Holds the springs that balance a robot's arm, and swings between two lugs as the arm leans. Datum: centre of the swing axis; z toward the pull rod; mm.

- Springs 246 outside. Their plate, 236 across, has its back at z −135 at rest and moves 160 forward. A nut and the rod's end reach back to z −159.
- Front lid: face z 332, spigot 258, eight M12 at (±120, ±86) and (±86, ±120).
- Lugs: faces 185 either side of the centre. Pins of 40 turn in bushes of 40 × 48 × 40 with collars 58 × 5, pressed into this part.
- Rear cover, 150 across: four M6 on 120. Two M12 jack screws on 124 push the plate.

Pull 35 kN, swinging about 35° in all. Coolant mist outside. One per arm, 20 yearly.

A pot with two bosses, 20 a year: sand cast in ductile iron, which takes the pulsing load, and machined at the mouth, the bosses and the back's threads.

The bore stays as cast at 254, 4 mm clear of the springs a side. The wall is 11, so the pull makes only 35,000/(π × 265 × 11) = 4 MPa in it. The load concentrates at the bosses, which flare from 80 at the face to 100 along the pot and 110 across it, where they meet its outside. Each bush bears 17,500/(40 × 40) = 11 MPa. Its seat stops 14 mm short of the spring room, so the pot stays closed there.

The boss faces are 359.5 apart. With two 5 mm collars that leaves 0.25 a side between the lugs.

The back lies at −162. Its 18 mm wall takes the jack screws' threads, and a 96 mm opening lets the nut and the rod's end in, which keeps the pot short. The mouth has a 32 mm flange for the lid's M12 screws.

CAD program (FreeCAD, mm):

```python
"""Balancer housing."""

import math
import FreeCAD as App
import Part
from FreeCAD import Vector

PLAY = 0.06
PRESS = 0.03
LEAD_IN = 0.8
PITCH = {3: 0.5, 4: 0.7, 5: 0.8, 6: 1, 8: 1.25, 10: 1.5, 12: 1.75, 16: 2, 20: 2.5, 24: 3}
DRILL_POINT = 140
TRUNNION_BUSH_LENGTH, TRUNNION_BUSH_T = 40, 5
X, Y, Z = Vector(1, 0, 0), Vector(0, 1, 0), Vector(0, 0, 1)


def polar(r, angle):
    return r * math.cos(math.radians(angle)), r * math.sin(math.radians(angle))


def circle_of(pcd, count, start=0):
    return [polar(pcd / 2, start + k * 360 / count) for k in range(count)]


def grid(us, vs):
    return [(u, v) for u in us for v in vs]


def both(half):
    """An outline from its half above the first axis."""
    return [*half, *((p[0], -p[1], *p[2:]) for p in reversed(half) if p[1])]


def oblong(u0, u1, v0, v1, r=0):
    return [(u0, v0, r), (u1, v0, r), (u1, v1, r), (u0, v1, r)]


def clipped(width, height, corner, r=0):
    u, v = width / 2, height / 2
    return both([(u, v - corner, r), (u - corner, v, r), (corner - u, v, r), (-u, v - corner, r)])


def outline(points, u, v):
    """A face through corners (u, v) or (u, v, radius), on the plane of the directions u and v."""
    corners = [u * p[0] + v * p[1] for p in points]
    ends, arcs = [], []
    for i, p in enumerate(points):
        corner = corners[i]
        r = p[2] if len(p) > 2 else 0
        if r:
            a = (corners[i - 1] - corner).normalize()
            b = (corners[(i + 1) % len(corners)] - corner).normalize()
            half = a.getAngle(b) / 2
            start = corner + a * (r / math.tan(half))
            end = corner + b * (r / math.tan(half))
            middle = corner + (a + b).normalize() * (r / math.sin(half) - r)
            arcs.append(Part.Arc(start, middle, end).toShape())
            ends.append((start, end))
        else:
            arcs.append(None)
            ends.append((corner, corner))
    edges = []
    for i, arc in enumerate(arcs):
        if arc:
            edges.append(arc)
        edges.append(Part.LineSegment(ends[i][1], ends[(i + 1) % len(ends)][0]).toShape())
    return Part.Face(Part.Wire(edges))


def turned(axis, profile):
    """A profile of (diameter, place along the axis[, radius]) revolved about the axis."""
    return outline([(p[0] / 2, *p[1:]) for p in profile], X, axis).revolve(Vector(0, 0, 0), axis, 360)


def tap_drill(d):
    return round(d - PITCH[d] + 0.001, 1)


def placed(profile, at, way):
    """A turned tool at a point, with its z along way."""
    tool = turned(Z, profile)
    tool.Placement = App.Placement(at, App.Rotation(Z, way))
    return tool


def tap(at, way, d, depth):
    tip = 0.5 / math.tan(math.radians(DRILL_POINT / 2))
    core, drilled = tap_drill(d), depth + 2 * PITCH[d]
    return placed([(0, 0), (d, 0), (d, -depth), (core, -depth), (core, -drilled), (0, -drilled - core * tip)], at, way)


def seat(at, way, d, depth):
    """A flat bore with a lead-in."""
    return placed([(0, 0), (d + 2 * LEAD_IN, 0), (d, -LEAD_IN), (d, -depth), (0, -depth)], at, way)


PIN_D = 40
LAND_HALF, THRUST_PLAY = 185, 0.25
CAN_D = 276
CAN_BORE = 254
CAN_BACK = -162
CAN_MOUTH = 332
CAN_FLANGE = 32
CAN = [(0, CAN_BACK), (CAN_D, CAN_BACK, 36), (CAN_D, CAN_MOUTH - 5), (0, CAN_MOUTH - 5)]
CAN_ROOM = [(0, CAN_BACK), (96, CAN_BACK), (96, CAN_BACK + 18), (CAN_BORE, CAN_BACK + 18, 22), (CAN_BORE, CAN_MOUTH), (0, CAN_MOUTH)]
CAN_COLLAR = [(0, 255), (CAN_D - 2, 255), (334, CAN_MOUTH - CAN_FLANGE), (334, CAN_MOUTH), (0, CAN_MOUTH)]  # the flange's corners run out into the can
LID = clipped(CAN_D + 4, CAN_D + 4, 54, 12)
LID_SCREWS = grid((-120, 120), (-86, 86)) + grid((-86, 86), (-120, 120))
TRUNNION_HALF, PIVOT_BUSH = LAND_HALF - THRUST_PLAY - TRUNNION_BUSH_T, (48, PIN_D, 40)
PIVOT_SEAT = PIVOT_BUSH[0] - 2 * PRESS
REAR_COVER_SCREWS = circle_of(120, 4, 45)
SPRING_JACKS = circle_of(124, 2)
CAN_CUTS = [
    seat(Vector(0, 0, CAN_MOUTH), Z, CAN_BORE + 4 + PLAY, 6),
    *[tap(Vector(x, y, CAN_MOUTH), Z, 12, CAN_FLANGE + 4) for x, y in LID_SCREWS],
    *[tap(Vector(x, y, CAN_BACK), Z * -1, 6, 21) for x, y in REAR_COVER_SCREWS],
    *[tap(Vector(x, y, CAN_BACK), Z * -1, 12, 22) for x, y in SPRING_JACKS],
    *[seat(Vector(0, s * TRUNNION_HALF, 0), Y * s, PIVOT_SEAT, TRUNNION_BUSH_LENGTH - 1) for s in (1, -1)],
]


def balancer_housing_body():
    lid = outline(LID, X, Y)
    lid.translate(Vector(0, 0, CAN_COLLAR[0][1]))
    flange = lid.extrude(Z * (CAN_MOUTH - CAN_COLLAR[0][1])).common(turned(Z, CAN_COLLAR))
    pad = outline(oblong(-22, 22, CAN_MOUTH - CAN_FLANGE, CAN_MOUTH - 4, 3), Y, Z)
    pad.translate(Vector(4 - CAN_D / 2, 0, 0))
    trunnions = [
        turned(Y, [(0, s * 110), (124, s * 110), (92, s * 148), (82, s * 150), (80, s * TRUNNION_HALF), (0, s * TRUNNION_HALF)])
        for s in (1, -1)
    ]
    body = turned(Z, CAN).multiFuse([flange, pad.extrude(X * -14), *trunnions]).removeSplitter()
    return body.cut(turned(Z, CAN_ROOM))


housing = balancer_housing_body()
for tool in CAN_CUTS:
    housing = housing.cut(tool)

result = housing.removeSplitter()
Part.show(result)
```
